The upright ball screw of a small lift turns at 750 rpm; its thrust is taken at the foot, and this part steadies its upper end. The axis runs 30 from the column's floor. A bearing of 22 outside and 7 wide sits on the screw and must slide lengthwise, because steel screw and aluminium column grow differently over 18 to 28 °C on a length of 306. From the bearing's lower face, two 5.5 holes come through the floor 6 up and 30 apart, and a brake flange seats 12 up. The brake has three M3 screws on a 40 circle, one pointing at the floor, and puts in 0.5 N m. A column wall stands 24 to one side of the axis. On that side a guide block sweeps past 19.3 above the axis, from 15 outward. We need 150 a year.

The screw grows about (23 − 12) × 10⁻⁶ × 306 × 10 = 0.03 mm less than the column, so the bearing must not be trapped. I bore the 22 seat straight through with no shoulder and give its mouth a 0.5 lead-in. The outer ring can then slide either way.

The block is milled from bright C45 bar, with foot and seat cut in one set-up, since the axis height depends on both. It is 12 thick, from the bearing's lower face to the brake's flange.

The width of 42 leaves 3 to the column wall and 2.2 of metal outside the upper brake threads. The top ends 18 above the axis, 1.3 below the passing guide block. Two M5 threads in the foot take screws from behind the floor. The brake's 0.5 N m puts only about 17 N on them across their 30 pitch.

The part in CadQuery (millimetres):

```python
"""Floating support."""

import math
import cadquery as cq

PITCH = {2: 0.4, 2.5: 0.45, 3: 0.5, 4: 0.7, 5: 0.8, 6: 1}
BLIND_THREAD = {2: 5, 3: 7, 4: 8, 5: 9.5, 6: 12}
DRILL_POINT = 0.3
LEAD_IN = 0.5
COL_Z = 51  # the screw's axis, measured from the same zero as the column's floor below
FLOOR_Z = 21
FLOAT_BEARING = (8, 22, 7)
SUPPORT_W, SUPPORT_TOP, SUPPORT_SCREW_PITCH = 42, 18, 30
FLOAT_T = 12
BRAKE_PCD = 40
BRAKE_SCREWS = [(BRAKE_PCD / 2 * math.cos(math.radians(a)), BRAKE_PCD / 2 * math.sin(math.radians(a))) for a in (30, 150, 270)]


def about(width, middle=0):
    return (middle - width / 2, middle + width / 2)


def tap(mouth, m):
    """Blind threads; the tap drill goes three pitches deeper."""
    depth = BLIND_THREAD[m]
    d = m - PITCH[m]
    drilled = depth + 3 * PITCH[m]
    return (
        cq.Workplane("XY", origin=mouth)
        .polyline([
            (0, 0),
            (m / 2, 0),
            (m / 2, depth),
            (d / 2, depth),
            (d / 2, drilled),
            (0, drilled + DRILL_POINT * d),
        ])
        .close()
        .revolve(360, (0, 0), (0, 1))
    )


def support_block(t):
    """A block round the screw's axis that stands on the channel floor and is screwed from behind."""
    bottom = FLOOR_Z - COL_Z
    body = cq.Workplane("XY", origin=(0, bottom, 0)).box(
        SUPPORT_W, SUPPORT_TOP - bottom, t, centered=(True, False, False)
    )
    for u in about(SUPPORT_SCREW_PITCH):
        body = body.cut(tap((u, bottom, t / 2), 5))
    return body


support = (
    support_block(FLOAT_T)
    # An H7 bore with a lead-in.
    .faces("<Z").workplane(origin=(0, 0, 0))
    .cskHole(FLOAT_BEARING[1], FLOAT_BEARING[1] + 2 * LEAD_IN, 90)
    .faces(">Z").workplane(origin=(0, 0, 0))
    .pushPoints(BRAKE_SCREWS)
    .hole(3)
)

result = support
```
